At the blade end of a wind alternator, this cap holds the front bearing and keeps rain out (IP55). From its joint face with the housing, outward positive, the bearing (72 mm outside, 17 wide) lies from -13 to +4 mm with a 71 x 63 mm wave washer in a 1.5 mm gap outside it, a 62 x 7 mm lip seal has its outer face at +16 on a 34.9 mm shaft track, and the hub turns from +20; the housing has a 128 mm bore and eight M6 holes, threaded 20 mm deep, on a 140 mm circle for M6 x 20 socket screws, and the seal there is an O-ring 122 x 2. Live end turns, 120 mm outside, reach out to -10.5, their bore narrowing from 94 mm there to 84 at -24.5, and need 3 mm of clearance; the bearing load is 3.3 kN radially in a rare gust, and 3,000 caps are made a year.

Bearing, seal and spigot must share one axis, so the cap is a single A380 die casting with all three turned in one chucking.

The pocket is 72.02 mm and ends in a shoulder 5.5 mm outside the joint, which leaves the washer its 1.5 mm. Beyond it the 62 mm seal bore stops at a 2.5 mm lip with a 38 mm shaft hole. The boss stands 18.5 mm out, clear of the hub.

The spigot is 127.96 mm. Its groove floor of 125 mm stretches the O-ring 2.5% and squeezes it about 24%.

For even casting walls the plate is 4 mm and the bearing hub 5 mm, tied to the spigot by eight 3 mm webs. The 8.5 mm rim is cored out between the screws. The hub's end is 82 mm across and stays 3.4 mm from the end turns.

Screw heads sink 6 mm, flush with the face, which leaves 17.5 mm of screw in the housing.

The part in FreeCAD (millimetres):

```python
"""Front cap. z = 0 is the plate's outer face, 8.5 mm outside the joint face; z points outward."""

import FreeCAD as App
import Part
from FreeCAD import Vector
from math import radians, sin, tan

BODY_D = 160
SCREWS, SCREW_PCD = 8, 140
SCREW_HEAD_H = 6
FRONT_BORE = 128
RIM_T, EDGE_R = 8.5, 1
BOSS_D, BOSS_FOOT_D, BOSS_H, BOSS_EDGE_R, BOSS_FOOT_R = 73, 76, 10, 1.5, 5
SHAFT_HOLE, SCREW_HOLE, COUNTERBORE = 38, 6.6, 12.5
WALL, HUB_WALL, LIP_T, CAST_R = 4, 5, 2.5, 1.5
STOCK, DRAFT, CORE_DRAFT = 0.5, 1.6, 3  # machining stock and die-casting drafts
WEB_T, WEB_DEPTH, RECESS_PCD, RECESS_W, RECESS_ARC = 3, 13, 138, 6, 28
SPIGOT_L, SPIGOT_PLAY, BREAK = 7, 0.04, 0.5
GROOVE_W = 2.8
GROOVE_DEPTH = 1.5
GROOVE_AT = 3.5
FRONT_OD = 72
POCKET_PLAY = 0.02
FRONT_POCKET = FRONT_OD + POCKET_PLAY
SEAL_D = 62
LEAD_L = 1.5
LEAD_W = 0.6
SEAL_FLOOR, FRONT_SEAT, FRONT_HUB_END = BOSS_H - LIP_T, -3, -26  # heights over the front cap's face

ORIGIN, Z = Vector(0, 0, 0), Vector(0, 0, 1)


def lean(height, angle=CORE_DRAFT):
    return height * tan(radians(angle))


def outline(corners):
    """A face on XZ from corners (u, v) or (u, v, radius); it is a half section to revolve."""
    points = [Vector(corner[0], 0, corner[1]) for corner in corners]
    joints = []  # each corner as its point, or as three points of its arc
    for i, corner in enumerate(corners):
        point = points[i]
        if len(corner) == 2:
            joints.append([point])
            continue
        radius = corner[2]
        before = (points[i - 1] - point).normalize()
        after = (points[(i + 1) % len(points)] - point).normalize()
        half = before.getAngle(after) / 2
        reach = radius / tan(half)
        middle = (before + after).normalize() * (radius / sin(half) - radius)
        joints.append([point + before * reach, point + middle, point + after * reach])
    edges = []
    for i, joint in enumerate(joints):
        edges.append(Part.LineSegment(joints[i - 1][-1], joint[0]).toShape())
        if len(joint) == 3:
            edges.append(Part.Arc(*joint).toShape())
    return Part.Face(Part.Wire(edges))


def band(inner_d, outer_d, z, height):
    return outline([(inner_d / 2, z), (outer_d / 2, z), (outer_d / 2, z + height), (inner_d / 2, z + height)])


def polar(shape, count):
    return [shape.rotated(ORIGIN, Z, i * 360 / count) for i in range(count)]


def rectangle(x1, x2, y1, y2, z):
    return Part.makePolygon([Vector(x1, y1, z), Vector(x2, y1, z), Vector(x2, y2, z), Vector(x1, y2, z),
                             Vector(x1, y1, z)])


def cap_casting(bore, pocket, hub_end, centre, webs):
    """The cap as cast: plate, rim, spigot, hub and webs. centre ends the half section."""
    back, end = -RIM_T - STOCK, -RIM_T - SPIGOT_L - STOCK
    spigot, inside, hub = bore / 2 + STOCK, bore / 2 - HUB_WALL, pocket / 2 + HUB_WALL
    outer = [(inside - lean(z - end), z) for z in (-WEB_DEPTH, -WALL)]
    inner = [(hub + lean(z - hub_end + STOCK), z) for z in (-WALL, -WEB_DEPTH)]

    # the hollows between the webs
    x1, x2, grow = hub - WALL / 2, inside + WALL / 2, lean(WEB_DEPTH)
    web = Part.makeLoft([
        rectangle(x1, x2, -WEB_T / 2, WEB_T / 2, -WEB_DEPTH),
        rectangle(x1 - grow, x2 + grow, -WEB_T / 2 - grow, WEB_T / 2 + grow, 0)], True, True)
    bay = outline(outer + inner).rotated(ORIGIN, Z, -180 / webs).revolve(ORIGIN, Z, 360 / webs)
    bay = bay.cut([web.rotated(ORIGIN, Z, angle) for angle in (-180 / webs, 180 / webs)])
    bay = bay.makeFillet(CAST_R, [e for e in bay.Edges if e.CenterOfMass.z > 1 - WEB_DEPTH])

    # cores the rim out between two screws
    middle, foot = RECESS_PCD / 2, RECESS_W / 2
    top = foot - lean(-back - WALL, 2 * CORE_DRAFT)
    first = 180 / SCREWS - RECESS_ARC / 2
    slot = outline([(middle - foot, back), (middle + foot, back),
                    (middle + top, -WALL, CAST_R), (middle - top, -WALL, CAST_R)])
    slot = slot.rotated(ORIGIN, Z, first).revolve(ORIGIN, Z, RECESS_ARC)
    slot_end = outline([(0, back), (foot, back), (top, -WALL, CAST_R), (0, -WALL)]).revolve(ORIGIN, Z, 180)
    slot_start = slot_end.rotated(ORIGIN, Z, 180)
    recess = slot.multiFuse([
        slot_start.translated(Vector(middle, 0, 0)).rotated(ORIGIN, Z, first),
        slot_end.translated(Vector(middle, 0, 0)).rotated(ORIGIN, Z, first + RECESS_ARC)]).removeSplitter()

    cap = outline([
        (BODY_D / 2 - lean(-back, DRAFT), 0, EDGE_R), (BODY_D / 2, back),
        (spigot + lean(SPIGOT_L, DRAFT), back, EDGE_R), (spigot, end), (inside, end), outer[0], inner[1],
        (hub, hub_end - STOCK), (pocket / 2 - STOCK / 2, hub_end - STOCK), *centre]).revolve(ORIGIN, Z, 360)
    return cap.cut(polar(bay, webs)).cut(polar(recess, SCREWS))


def front_casting():
    seat, floor = FRONT_SEAT - STOCK, SEAL_FLOOR - STOCK
    pocket, seal, hole = (FRONT_POCKET - STOCK) / 2, (SEAL_D - STOCK) / 2, SHAFT_HOLE / 2 - STOCK
    centre = [(pocket - lean(FRONT_SEAT - FRONT_HUB_END), seat, EDGE_R), (seal, seat),
              (seal - lean(floor - seat), floor, EDGE_R), (hole, floor), (hole - STOCK, BOSS_H),
              (BOSS_D / 2, BOSS_H, BOSS_EDGE_R), (BOSS_FOOT_D / 2, 0, BOSS_FOOT_R)]
    return cap_casting(FRONT_BORE, FRONT_POCKET, FRONT_HUB_END, centre, SCREWS)


def machined_cap(casting, bore, pocket, hub_end, centre, sunk):
    """Turns joint face, spigot, O-ring groove and bearing pocket, and sinks the screw holes."""
    spigot, end, clear = (bore - SPIGOT_PLAY) / 2, -RIM_T - SPIGOT_L, hub_end - WALL
    turned = [
        outline([(BODY_D / 2 + BREAK, 2 * BREAK - RIM_T), (BODY_D / 2 - BREAK, -RIM_T),
                 (spigot, -RIM_T), (spigot, end + BREAK), (spigot - BREAK, end),
                 (spigot - 2 * WALL, end), (spigot - 2 * WALL, clear), (BODY_D, clear)]),
        band(bore - 2 * GROOVE_DEPTH, bore, -RIM_T - GROOVE_AT - GROOVE_W / 2, GROOVE_W),
        outline([(0, clear), (pocket / 2 + 2 * WALL, clear), (pocket / 2 + 2 * WALL, hub_end),
                 (pocket / 2 + BREAK, hub_end), (pocket / 2, hub_end + BREAK), *centre])]
    cap = casting
    for section in turned:
        cap = cap.cut(section.revolve(ORIGIN, Z, 360))
    hole = Part.makeCylinder(SCREW_HOLE / 2, RIM_T, Vector(SCREW_PCD / 2, 0, -RIM_T))
    head = Part.makeCylinder(COUNTERBORE / 2, sunk, Vector(SCREW_PCD / 2, 0, -sunk))
    return cap.cut(polar(hole.fuse(head).removeSplitter(), SCREWS))


centre = [(FRONT_POCKET / 2, FRONT_SEAT), (SEAL_D / 2 + LEAD_W, FRONT_SEAT), (SEAL_D / 2, FRONT_SEAT + LEAD_L),
          (SEAL_D / 2, SEAL_FLOOR), (SHAFT_HOLE / 2, SEAL_FLOOR), (SHAFT_HOLE / 2, BOSS_H), (0, BOSS_H)]

result = machined_cap(front_casting(), FRONT_BORE, FRONT_POCKET, FRONT_HUB_END, centre, SCREW_HEAD_H)
Part.show(result)
```
